An unmanned helicopter carries its freight on a straight bar along each side, and load frames clamp round that bar at any free place. They take a 25 mm round section. Measured aft from the centre of the foremost hanger, three hangers 16 mm wide grip the bar at 0, 242 and 428 mm, and two pod stays 14 mm wide at 35 and 455 mm; each hanger and stay locks with a screw that presses on the bar. At least 45 mm must stay free beyond the outermost grip at each end. The worst load is 490 N at one end. The bar lives outdoors, and 200 are needed a year.

The clamps fix the outside at 25 mm, so wall and length are what remain. I use 6061-T6 tube with a 1.5 mm wall, sawn to 596 mm. It runs 80 mm ahead of the first hanger's centre and 88 mm behind the last, which leaves 72 and 54 mm free.

The rear end is the hard case: 490 N acts 80 mm from the hanger's face, which is 39 N m. The section modulus is 614 mm³, so the stress is 64 MPa, far below the alloy's yield of about 240 MPa. A solid bar would weigh 0.79 kg against 0.18 kg.

There are no cross holes. The hangers and stays slide on from the end and lock by their own screws, so the tube keeps its full section everywhere and needs no drilling jig.

The model, in build123d:

```python
"""Rail. x runs aft along the bar; its zero lies 200 mm aft of the foremost hanger's centre."""

import math
from functools import cache
from build123d import *

X = Vector(1, 0, 0)
Y = Vector(0, 1, 0)
TUBE, TUBE_WALL = 25, 1.5  # outside diameter and wall
RAIL_FRONT = -280
RAIL_REAR = 316


def disc(d, u=0, v=0):
    return Face(Wire.make_circle(d / 2, Plane((u, v, 0))))


def pad(sketch, along, start, end, mode=Mode.ADD):
    """Extrudes a sketch along X (drawn as y, z), Y (drawn as x, z) or Z (drawn as x, y)."""
    plane = Plane.YZ if along == X else Plane.XZ if along == Y else Plane.XY
    extrude(Pos(along * start) * (plane * sketch), amount=abs(end - start), dir=along * math.copysign(1, end - start), mode=mode)


def drill(d, spots, way, depth):
    add([Solid.make_cylinder(d / 2, depth, Plane(Vector(p), z_dir=way)) for p in spots], mode=Mode.SUBTRACT)


@cache
def make_rail():
    with BuildPart() as rail:
        pad(disc(TUBE), X, RAIL_FRONT, RAIL_REAR)
        drill(TUBE - 2 * TUBE_WALL, [X * RAIL_FRONT], X, RAIL_REAR - RAIL_FRONT)
    return rail.part


result = make_rail()
```
